An air cylinder's aluminium piston, 39.2 mm in diameter, must never rub its 40 mm anodised bore. Your part goes round the piston and keeps it off.

It sits on a 37 mm diameter seat, in a space 2.6 mm long between two shoulders. One shoulder is fitted after it, so it can slide on from the end. Fully out, it takes 170 N sideways at up to 0.5 m/s, greased once for life, at -10 to 70 °C.

The rod's bush is 15.3 mm away, centre to centre. It is 8 mm long, with 0.04 mm of play on the diameter. Your part must touch the bore before the rod jams corner to corner in that bush. Sealing is done elsewhere. We build 10,000 cylinders a year, with one in each.

The rod can tilt 0.04 mm over the bush's 8 mm, which is 0.08 mm at the band. So the band's play must be less than that; I take 0.04 mm a side. On a 37 mm seat this makes the wall 1.46 mm and the outside 39.92 mm.

Acetal slides well on a greased anodised bore, and the load is light: 170 / (40 x 2.5) = 1.7 MPa. The ring is turned from tube, with both sides of the wall cut in one chucking to hold it within 0.02 mm.

A 1 mm slit lets the ring hug its seat, so the wall alone sets the play. It also takes up heat: from 20 to 70 °C the 121 mm circumference grows by about 0.7 mm, and a closed ring would lift off its seat toward the bore. A length of 2.5 mm leaves 0.1 mm free between the shoulders.

The part in OpenSCAD (millimetres):

```openscad
// Guide band. Split ring that keeps the piston off the bore

$fn = 192;

bore = 40;
band_d = bore - 0.08;  // split, so it hugs its seat and its wall, turned to 0.02, alone sets the play
band_id = 37;
band_l = 2.5;
band_gap = 1;

module band() {
    translate([0, 0, -band_l])
        linear_extrude(height = band_l)
            difference() {
                circle(d = band_d);
                circle(d = band_id);
                translate([-band_gap / 2, 0])
                    square([band_gap, band_d]);
            }
}

band();
```
